The rear shield closes a servo motor's housing, holds the rear bearing and carries the encoder and its cover. Its datum is the joint with the housing. Ahead lies a 54 mm bore with 4.1 mm of free depth, or 6 mm inside 32 mm diameter. The 26 mm bearing, 8 mm wide, has its rear face 3 mm behind the datum; it must slide, and a wave washer that works in a 1 mm gap pushes it forward with 36 N. The shaft's tail, 8 mm, passes through. Behind comes a cover with a 54.2 mm mouth. Outside, the body is at the datum a 58.5 mm square, its corners cut back by 10 mm to a 59.3 mm barrel, and it tapers rearward by 0.55° a side. Seen from the front, with x to the right and y up, the housing has M2.5 threads at (-16.1, 26) and its quarter turns; the cover's M3 screws come at (-26.2, 14.2) and its quarter turns; the encoder's two M2.5 screws lie at 21.3 mm radius, at 135° and 315°. The bearing brings 70 N radially. Both joints must keep out water jets. Yearly need: 50,000.

One piece has to centre the bearing on the housing and seal on both faces. At 50,000 a year I die-cast it in A380, then turn both spigots and the bearing seat.

The plate is 5.5 mm thick and follows the body's lobed outline. A 53.96 mm spigot, 4 mm high, stands on each face with a 2 mm groove for a 1.5 mm O-ring. The groove is 51.7 mm in diameter under the housing and 51.9 mm under the cover, whose mouth is wider, so both rings are squeezed by about 23%.

The bearing and its washer need more depth than the plate has. A hub therefore stands 5.5 mm forward, inside the 32 mm that is free, and gives a seat 9.5 mm deep. It is bored to 26.02 mm so that the bearing can slide. Behind the washer 1.5 mm of floor remains, with a 16 mm hole for the tail.

The screws into the housing pass through 2.9 mm holes; the other six holes are tapped right through.

The part in FreeCAD (millimetres):

```python
"""Rear shield. z = 0 is the joint with the housing, and z runs forward.

SHIELD_Z, REAR_BEARING_Z, WAVE_Z and the body's stations are measured from the motor's flange face, 77.5 mm ahead of the joint.
"""

import math
import FreeCAD as App
import Part
from FreeCAD import Vector

FRAME = 60
HOUSING_L = 77.5
SHIELD_T = 5.5
SHIELD_Z = -HOUSING_L
RELIEF, BARREL_R, LOBE_R, ROOT_R = 10, 30.4, 1.6, 1
DRAFT = 0.55  # degrees, one taper from the flange to the rear
LEAD_IN = 0.4
SLIP = 0.04
MOULDED_PLAY = 0.2
CLEAR = {2: 2.4, 2.5: 2.9, 3: 3.4}
REAR_BEARING = (10, 26, 8)
REAR_BEARING_Z = -80.5
HUB_DRAFT = 3
CAST_COVE = 0.5
WAVE_GAP = 1
STATOR_D = 54
SHIELD_SCREW, COVER_SCREW = (-16.1, 26), (-26.2, 14.2)  # each four times round the axis
SHIELD_THREAD = 2.5
SPIGOT_H, SPIGOT_BORE = 4, 49
GROOVE_D = 51.7
GROOVE_W = 2
COVER_GROOVE_D = GROOVE_D + MOULDED_PLAY
REAR_HUB_D, REAR_HUB_H, TAIL_HOLE_D = 31, 5.5, 16
TETHER_ANGLE = 135  # the encoder's first foot; the second lies half a turn on
TETHER_FOOT_R = 21.3


def slope(degrees):
    return math.tan(math.radians(degrees))


def polar(r, degrees):
    return r * math.cos(math.radians(degrees)), r * math.sin(math.radians(degrees))


def turned(point, degrees):
    return polar(math.hypot(*point), math.degrees(math.atan2(point[1], point[0])) + degrees)


def four(point):
    return [turned(point, 90 * k) for k in range(4)]


def section(points):
    """A half section, from (diameter, z) points, to revolve about z."""
    corners = [Vector(d / 2, 0, z) for d, z in points]
    return Part.Face(Part.makePolygon(corners + corners[:1]))


def body_outline(z):
    """The body's section at station z: a square with relieved corners, in which the barrel shows."""
    lean = -z * slope(DRAFT)
    half, reach = FRAME / 2 - lean, FRAME / 2 - RELIEF - lean
    barrel, lobe, root = BARREL_R - lean, LOBE_R - lean, ROOT_R + lean

    # centre of the root fillet, between the relief's flat and the barrel
    root_y = reach + root
    root_x = math.sqrt((barrel + root) ** 2 - root_y ** 2)
    root_angle = math.degrees(math.atan2(root_y, root_x))
    dx, dy = polar(root, 225 + root_angle / 2)

    # one relieved corner, up to the barrel's middle, then its mirror image
    lower = [
        (half, reach - lobe),
        (half - lobe + lobe * math.sqrt(0.5), reach - lobe + lobe * math.sqrt(0.5)),
        (half - lobe, reach),
        (root_x, reach),
        (root_x + dx, root_y + dy),
        polar(barrel, root_angle),
    ]
    corner = lower + [polar(barrel, 45)] + [(y, x) for x, y in reversed(lower)]

    edges = []
    for k in range(4):
        p = [Vector(*turned(point, 90 * k), 0) for point in corner]
        following = Vector(*turned(corner[0], 90 * (k + 1)), 0)
        edges += [
            Part.Arc(p[0], p[1], p[2]).toShape(),
            Part.LineSegment(p[2], p[3]).toShape(),
            Part.Arc(p[3], p[4], p[5]).toShape(),
            Part.Arc(p[5], p[6], p[7]).toShape(),
            Part.Arc(p[7], p[8], p[9]).toShape(),
            Part.LineSegment(p[9], p[10]).toShape(),
            Part.Arc(p[10], p[11], p[12]).toShape(),
            Part.LineSegment(p[12], following).toShape(),
        ]
    return Part.Wire(edges)


def body_shell(z, length):
    """The drafted outside of the body from station z rearward, with its front face on z = 0."""
    rear = body_outline(z - length).translated(Vector(0, 0, -length))
    return Part.makeLoft([body_outline(z), rear], True, True)


def revolved(points):
    return section(points).revolve(Vector(0, 0, 0), Vector(0, 0, 1), 360)


SPIGOT_D = STATOR_D - SLIP
SPIGOT_DRAFT = 2 * SPIGOT_H * slope(HUB_DRAFT)
SPIGOT_INSIDE = [(SPIGOT_BORE + SPIGOT_DRAFT, SPIGOT_H), (SPIGOT_BORE, CAST_COVE), (SPIGOT_BORE - 2 * CAST_COVE, 0)]
GROOVE_Z = (SPIGOT_H - GROOVE_W) / 2
REAR_HUB_ROOT_D = REAR_HUB_D + 2 * REAR_HUB_H * slope(HUB_DRAFT)
REAR_HUB = [(REAR_HUB_ROOT_D + 2 * CAST_COVE, 0), (REAR_HUB_ROOT_D, CAST_COVE), (REAR_HUB_D, REAR_HUB_H)]
WAVE_Z = REAR_BEARING_Z - WAVE_GAP
REAR_SEAT_D = REAR_BEARING[1] + 0.02
REAR_SEAT = [(REAR_SEAT_D + 2 * LEAD_IN, REAR_HUB_H), (REAR_SEAT_D, REAR_HUB_H - LEAD_IN), (REAR_SEAT_D, WAVE_Z - SHIELD_Z),
             (TAIL_HOLE_D, WAVE_Z - SHIELD_Z), (TAIL_HOLE_D, -SHIELD_T)]
TETHER_FEET = [polar(TETHER_FOOT_R, TETHER_ANGLE + turn) for turn in (0, 180)]


def spigot_profile(groove_d):
    return [(SPIGOT_D, 0), (SPIGOT_D, GROOVE_Z), (groove_d, GROOVE_Z), (groove_d, GROOVE_Z + GROOVE_W), (SPIGOT_D, GROOVE_Z + GROOVE_W),
            (SPIGOT_D, SPIGOT_H - LEAD_IN), (SPIGOT_D - 2 * LEAD_IN, SPIGOT_H), *SPIGOT_INSIDE]


part = body_shell(SHIELD_Z, SHIELD_T)
part = part.fuse(revolved(spigot_profile(GROOVE_D)))
part = part.fuse(revolved([(d, -SHIELD_T - z) for d, z in spigot_profile(COVER_GROOVE_D)]))
part = part.fuse(revolved([(0, 0), *REAR_HUB, (0, REAR_HUB_H)])).removeSplitter()
part = part.cut(revolved([(0, REAR_HUB_H), *REAR_SEAT, (0, -SHIELD_T)]))

holes = [(point, CLEAR[SHIELD_THREAD] / 2) for point in four(SHIELD_SCREW)]
holes += [(point, 3 / 2) for point in four(COVER_SCREW)]
holes += [(point, 2.5 / 2) for point in TETHER_FEET]
for (x, y), r in holes:
    part = part.cut(Part.makeCylinder(r, SHIELD_T, Vector(x, y, -SHIELD_T)))

result = part.removeSplitter()
Part.show(result)
```
